- Front half of a robot's upper arm; a second part closes the back. It joins the shoulder roll servo to the arm twist servo below.
- Datum: the roll axis, along y (backward); z up.
- Roll servo: front ledge at y = -17, M2.5 threads at x = ±17.3, z = -19 and -41. Case 40.2 mm wide. Horn and cover, 28 mm wide, stand forward down to z = -42.1. A side plug fills y = ±6.2.
- A shoulder fork turns at y = -25.
- Twist servo: top ledge at z = -109.6, M2.5 threads at x = ±17.3, y = -3. A 10 mm hub rises at x = 0, y = 0; a raised cover starts at y = 15.
- Load: 140 N, up or down, at the twist servo's screws.
- Four a year.

One plate runs down from the roll servo's ledge and turns back over the twist servo as a tab. I laser it from 1.9 mm 5052-H32 and fold it.

The tab's fold is the hard spot. 140 N at 15 mm bends a 40 mm width: 2,100 / 24 mm³ = 87 MPa, under half the yield. The tab ends at y = 10, before the raised cover, and an 11 mm hole lets the hub through.

Two side ribs, 9 mm deep over the sheet, stiffen the long plate. They stop at y = -9.9, so the servo's plug passes behind them, and they end 8 mm above the foot to leave the tab's fold free. The roll servo's four screw holes come within 1.45 mm of the ribs' bends, where two thicknesses, 3.8 mm, are usual, and folding would pull them out of round. So I laser these four at 2 mm and drill them to 2.7 mm after folding.

The window at the top clears horn and cover by 0.4 mm and is open upward. Below it, five cross slots take out weight, and two rows of 2.2 mm holes are spare.

CAD program (OpenSCAD, mm):

```openscad
// Upper arm front.

$fn = 96;

THIN = 1.52;  // leg channels, hip tie, chest, forearms, neck
THICK = 1.9;  // leg frames, pelvis, spine, guard, shoulder yokes, upper arms
CLEAR_2 = 2.2;  // clearance hole by thread
CLEAR_2_5 = 2.7;
CORNER = 2;
THROUGH = 250;  // length of a cut that passes a whole piece

// Medium servo: Dynamixel RX-64
MEDIUM_HALF = 20.1;
MEDIUM_TAIL = 48.1;
MEDIUM_LEDGE = 17;
MEDIUM_FACE = 25;
MEDIUM_HORN = 28;
MEDIUM_ROW = 17.3;
MEDIUM_HOLES = [3, -19, -41];

COVER_INSET = 6;  // raised cover from the tail
COVER_PLAY = 0.4;  // between a bracket and horn or cover
HUB_D = 10;
ELBOW_GAP = 9;
SPACER = 4.8;  // on the hip yaw and arm twist horns
UPPER_ARM = 187;
TWIST_DROP = UPPER_ARM - (MEDIUM_HALF + ELBOW_GAP + THIN) - SPACER - MEDIUM_FACE;  // roll axis to the twist servo's mid plane
ARM_PLATE_TOP = -14;
ARM_RIB = 9;
ARM_RIB_END = 8;
ARM_SLOTS = [[-56, 18], [-66, 28], [-76, 26], [-86, 20], [-96, 14]];  // height, width
ARM_SLOT_H = 5;
ARM_HOLES = [for (x = [-15.5, 15.5], z = [-51:-10:-101]) [x, z]];
ARM_PLATE_FOOT = MEDIUM_LEDGE - TWIST_DROP;
eps = 0.1;


// Section of a folded strip: the metal wraps the outside of a box and stops at end.
module strip(t, corner, size, end) {
    module core() translate(corner + [t, t]) square(size - [2 * t, 2 * t]);

    intersection() {
        difference() {
            offset(r = 2 * t) core();
            offset(r = t) core();
        }
        translate(end - [THROUGH, THROUGH]) square(THROUGH);
    }
}

function side_spots(which) =
    [for (x = [-1, 1], k = which) [x * MEDIUM_ROW, MEDIUM_HOLES[k]]];

module holes(spots, d) {
    for (p = spots) translate(p) circle(d = d);
}

module rounded_rectangle(width, height, r) {
    offset(r = r) square([width - 2 * r, height - 2 * r], center = true);
}

// The opening for horn and raised cover in a plate that lies on a servo's ledges.
module servo_window() {
    r = MEDIUM_HORN / 2 + COVER_PLAY;
    end = COVER_INSET - MEDIUM_TAIL - COVER_PLAY;
    hull() for (side = [-1, 1]) {
        translate([side * (r - 1), end + 1]) circle(1);
        translate([side * 0.5, 0.5]) circle(r - 0.5);
    }
}

// Lies on the roll servo's front; its tab points backward over the twist servo. Origin on the roll axis.
module upper_arm_plate(tab_end) {
    rib = MEDIUM_HALF + THICK;
    face = MEDIUM_LEDGE;
    tab = ARM_PLATE_FOOT + THICK;
    rib_foot = ARM_PLATE_FOOT + ARM_RIB_END;

    difference() {
        union() {
            // plate with its side ribs
            translate([0, 0, rib_foot])
                linear_extrude(ARM_PLATE_TOP - rib_foot)
                    strip(THICK, [-rib, -face], [2 * rib, THROUGH],
                          [THROUGH / 2, ARM_RIB - THICK - face]);

            // plate and tab, with the tab's corners rounded
            intersection() {
                rotate([90, 0, 90])
                    linear_extrude(2 * MEDIUM_HALF + 2, center = true)
                        strip(THICK, [-face, tab], [THROUGH, THROUGH],
                              [tab_end, ARM_PLATE_TOP]);
                translate([0, 0, ARM_PLATE_FOOT - 1])
                    linear_extrude(ARM_PLATE_TOP - ARM_PLATE_FOOT + 2)
                        translate([0, tab_end - THROUGH / 2])
                            rounded_rectangle(2 * MEDIUM_HALF, THROUGH, CORNER);
            }
        }

        rotate([90, 0, 0]) linear_extrude(THROUGH, center = true) {
            servo_window();
            for (s = ARM_SLOTS)
                translate([0, s[0]]) rounded_rectangle(s[1], ARM_SLOT_H, 1);
            holes(side_spots([1, 2]), CLEAR_2_5);
            holes(ARM_HOLES, CLEAR_2);
        }
    }
}


difference() {
    upper_arm_plate(HUB_D);
    translate([0, 0, ARM_PLATE_FOOT - eps])
        linear_extrude(THICK + 2 * eps) {
            holes([for (p = side_spots([0])) [p[0], -p[1]]], CLEAR_2_5);
            holes([[0, 0]], HUB_D + 1);
        }
}
```
